Two of these pins carry each swinging bucket of a centrifuge rotor, one from either side. Distances run along the pin's axis from the bucket's middle.
- Steel prong: 7.5 mm reamed hole from 16 to 27 mm, countersunk to 8.4 on the bucket's side. The pin goes in from that side, by hand; there is no press.
- Bucket: an aluminium groove 9 mm wide, floor at 11.4, corners rounded 1.5, outer face at 15.8. It turns 90 degrees on the greased pin and lifts off.
- The two pins also centre the bucket between them.
- Load: 3.5 kN across the pin, at 12,700 rpm. The spin also drives the pin away from the bucket, along its axis.
- Washed and autoclaved. 6,000 a year.

With no press, the fit has to come from temperature. The shank is 7.51 mm for a 7.5 hole. In liquid nitrogen it shrinks by about 0.015, enough to slide into a warm prong. Reamed holes can differ by as much as that, so each pin is gauged to its hole, to keep the 0.01 of grip. A shoulder stops it at 16 mm, and the spin pushes the pin against that shoulder.

The bearing end is 8.96 mm, an easy fit in the groove. It stops at 11.5, so two pins locate the bucket with 0.1 mm at each end. Its nose is rounded 1.6, just over the groove's 1.5, and stays out of the corner. A back taper of 0.01 on radius evens the contact as the prong gives.

The load acts about 2 mm from the hole's support: 3,500 × 2 / 41.6 = 168 MPa in the shank, more at the 0.5 fillet under the shoulder. So it is 17-4PH, turned, aged, then ground to size.

CAD program (CadQuery, mm):

```python
"""Pivot pin. The origin is in the bucket's middle; z runs along the pin, into the prong."""

import cadquery as cq

EDGE, BURR = 0.4, 0.2  # bevel at the shank's far end: 0.4 off the radius, starting 0.2 inside the hole
PIVOT_D, HANGER_Y, HANGER_ROUND = 9, 11.4, 1.5  # hanger grooves, closed at the top and greased
PRONG_IN = 16
PRONG_OUT = 27
PIN_HOLE, PIN_CROWN = 7.5, 1
PIN_ROUND = 0.5
SHANK_R, TRUNNION_R = (PIN_HOLE + 0.01) / 2, (PIVOT_D - 0.04) / 2
PIN_TAPER = 0.01  # back taper, so that the trunnion bears evenly as the prong gives
PIN_TIP, PIN_NOSE = HANGER_Y + 0.1, HANGER_ROUND + 0.1  # the ends of two pins locate a bucket, clear of its grooves' corners
PIN_TRUNNION = [(TRUNNION_R, PIN_TIP), (TRUNNION_R - PIN_TAPER, PRONG_IN)]
PIN_SHANK = [(SHANK_R, PRONG_IN), (SHANK_R, PRONG_OUT - BURR), (SHANK_R - EDGE, PRONG_OUT + EDGE), (SHANK_R / 2, PRONG_OUT + PIN_CROWN)]


def turned(outline):
    """A body of revolution about z."""
    return cq.Workplane("XZ").polyline(outline).close().revolve(360, (0, 0), (0, 1))


def circle_at(body, r, z):
    """The edge that a corner of a turned outline makes."""
    return body.edges("%CIRCLE").filter(
        lambda e: abs(e.radius() - r) < 1e-3 and abs(e.Center().z - z) < 1e-3
    )


pin = turned([(0, PIN_TIP), *PIN_TRUNNION, *PIN_SHANK, (0, PRONG_OUT + PIN_CROWN)])
pin = circle_at(pin, *PIN_TRUNNION[0]).fillet(PIN_NOSE)
pin = circle_at(pin, *PIN_SHANK[0]).fillet(PIN_ROUND)

result = pin
```
